We want to tune how strongly a helicopter's stabiliser bar steadies the rotor. Design a weight that slides along the bar and stays where it is set, one on each side.

The bar is a 5 mm round steel rod that turns about its middle at 1,417 rpm. The weight should be 20 to 25 g. Its outer end may stand up to 245 mm from the middle; a nut on the rod begins at 247.5 mm. It moves through the air at over 30 m/s, so keep it slim. Crews shift it in the field with a hex key, in any weather. Eighty a year.

Slim and heavy calls for a dense metal, and rain for one that doesn't rust. Stainless 303 also turns and taps well. A plain sleeve 12 mm across and 30 mm long, with a 5.1 mm bore to slide on the rod, weighs 93 mm² x 30 mm x 0.008 g/mm³ = 22 g. In aluminium the same length would have to be 19 mm thick.

One M3 set screw, halfway along, locks it. The wall is 3.45 mm thick, which gives the screw nearly seven turns of thread.

At the outer position the weight's middle runs at 230 mm and pulls outward with 0.022 x 148² x 0.23 = 111 N. The screw has to hold that by itself, so it must not work loose. Liquid thread lock would need clean, dry threads and time to cure after every shift, so the screw has a nylon patch instead. That grips again at once, in rain too; a screw that has come to turn freely is replaced. If it ever slips from there, the weight moves 2.5 mm and rests against the nut. From further in the nut may not stop it: after a run of 100 mm it strikes at up to 148 x √(0.23² - 0.13²) = 28 m/s, with 0.022 x 28² / 2 = 9 J, which can strip the nut. Even if the nut holds, each 100 mm that the weight runs puts the bar out of balance by 0.022 x 148² x 0.1 = 48 N. So crews try both weights' screws for tightness with the key before every flight. The outer edges have 1 mm chamfers.

The part in OpenSCAD (millimetres):

```openscad
// Flybar weight.

$fn = 96;

FLYBAR_D = 5;
WEIGHT_L = 30;
WEIGHT_D = 12;
EDGE = 1;
eps = 0.01;


// The section of a plain ring, its outer corners chamfered by edge.
module sleeve(bore, outside, z0, z1, edge = 0) {
    polygon([
        [bore / 2, z0],
        [outside / 2 - edge, z0],
        [outside / 2, z0 + edge],
        [outside / 2, z1 - edge],
        [outside / 2 - edge, z1],
        [bore / 2, z1]
    ]);
}


module flybar_weight() {
    difference() {
        rotate_extrude()
            sleeve(FLYBAR_D + 0.1, WEIGHT_D, 0, WEIGHT_L, EDGE);
        translate([0, 0, WEIGHT_L / 2])
            rotate([0, 90, 0])
                cylinder(d = 3, h = WEIGHT_D / 2 + eps);  // M3
    }
}


flybar_weight();
```
